Under the robot's cabinet lies an aluminium floor plate of 244 mm radius, its underside 243 mm above the ground. It needs a cover from below that also closes the gap up to the cabinet's skirt, whose lower edge is 252 mm in radius and 251 mm up. The front part of the skirt is bonded to the cover.

Interfaces, from the robot's upright axis:
- four 32 mm posts butt against the plate, 158 mm to each side, 100 mm ahead and 62 mm behind;
- M4 threads in the plate at 165 mm ahead and behind, 120 mm to each side;
- two 3.5 mm screws pass up at 220 mm radius, 20 degrees either side of the front;
- a laser scanner below reaches up to 236 mm and must not be touched.

It bears only the light skirt and stray shoes. 300 a year.

The job asks for a shallow dish half a metre across. At 300 a year I form it from 3.5 mm black ABS over a simple tool, and it ends up about 3 mm thick.

Its floor lies flat under the plate, from 240 to 243 mm, which leaves 4 mm above the scanner. The wall rises at 252 mm radius, flush with the skirt, and stops just short of 251 mm to leave a thin glue line. The lower edge is rounded to 6 mm outside and 3 mm inside. That keeps the floor flat out to 246 mm, so the 244 mm plate sits down properly.

The posts must reach the metal, not stand on plastic, so they pass through 34 mm holes with 1 mm all round. The six screw holes are 5 mm, which lets such a wide plastic piece grow with warmth without pulling on its screws.

CAD program (CadQuery, mm):

```python
"""Skirt rim."""

import math

import cadquery as cq

SIDES = (-1, 1)
WALL = 3  # plastic covers
TRIM = 0.1
PLASTIC_HOLE = 5
POST_X = (-100, 62)
POST_Y = 158
POST_D = 32
POST_HOLE = POST_D + 2
RIM_Z, SKIRT_Z, RIM_R, RIM_EDGE = 240, 251, 252, 6
GUSSET_BEARINGS = (-20, 20)
GUSSET_SCREW_R = 220
FLOOR_Z = RIM_Z + WALL
RIM_SCREW = (165, 120)


def corners(x, y):
    return [(sx * x, sy * y) for sx in SIDES for sy in SIDES]


def round_drum(bearings, *radii):
    """Points in plan."""
    return [
        (-r * math.cos(math.radians(b)), -r * math.sin(math.radians(b)))
        for b in bearings
        for r in radii
    ]


POSTS = [(x, s * POST_Y) for x in POST_X for s in SIDES]
GUSSET_SCREWS = round_drum(GUSSET_BEARINGS, GUSSET_SCREW_R)


def dish(r, z0, z1, edge, w):
    """A solid with a rounded lower edge, w inside its skin."""
    return (
        cq.Workplane("XY", origin=(0, 0, z0 + w))
        .circle(r - w)
        .extrude(z1 - TRIM - z0 - w)
        .faces("<Z")
        .edges()
        .fillet(edge - w)
    )


rim = (
    dish(RIM_R, RIM_Z, SKIRT_Z, RIM_EDGE, 0)
    .cut(dish(RIM_R, RIM_Z, SKIRT_Z, RIM_EDGE, WALL))
    .copyWorkplane(cq.Workplane("XY", origin=(0, 0, FLOOR_Z)))
    .pushPoints(POSTS)
    .hole(POST_HOLE, WALL)
    .pushPoints(corners(*RIM_SCREW) + GUSSET_SCREWS)
    .hole(PLASTIC_HOLE, WALL)
)

result = rim
```
